If a robot's elbow overruns its range, this part takes the blow. It is fixed in the lower arm and carries a polyurethane bush, which meets a bar on the elbow at each end of the travel.

Datum is the lower arm's milled face. The part stands square to it, parallel to the elbow axis and 112 mm from it. The arm is an aluminium casting, with a solid boss here at least 42 across and 70 deep. The bush is 20 inside, 40 outside and 35 long, and sits against the face. The bars sweep past between 7 and 37 mm above the face.

The drive can push with 900 N m about the elbow axis. A run-in at full speed with load brings roughly 60 J. After that the part may be bent and renewed, but it mustn't snap, and the casting must survive. Yearly need: 300.

At 112 mm, 900 N m becomes 8.0 kN. If that bears on the very end of the bush, 35 mm out, the root sees 281 N m. On a 20 mm pin that is 281,000 / 785 = 358 MPa.

I choose 42CrMo4, tempered tough rather than hard, so that an overload bends it. With a yield of about 800 MPa it bends fully at some 1,070 N m.

The pin is turned, tempered and ground to 20.03, and pressed into a reamed 20 mm hole. The seat is 60 deep, three diameters, to spare the aluminium: with the push at mid-contact, 21 mm out, the pressure at the mouth is about 41 MPa. A run-in presses harder, and is still to be tested. Both ends have a 1 mm chamfer, one to start the press fit and one to lead the bush on.

It stands 86 out of the arm; only the first 35 carry the bush.

The part in CadQuery (millimetres):

```python
"""Stop pin. Carries the buffer of axis 3 at its root."""

import cadquery as cq

BUFFER_PIN = 20
BUFFER_PRESS = 0.03
STOP_3_L = 86
STOP_3_SEAT = 60


def pin_profile(seat, length):
    """From the free end; z = 0 is the mouth of the hole that it is pressed into."""
    r = (BUFFER_PIN + BUFFER_PRESS) / 2
    return [(r - 1, length), (r, length - 1), (r, 1 - seat), (r - 1, -seat)]


seat = STOP_3_SEAT
length = STOP_3_L

result = (
    cq.Workplane("XZ")
    .polyline([(0, length), *pin_profile(seat, length), (0, -seat)])
    .close()
    .revolve(360, (0, 0, 0), (0, 1, 0))
)
```
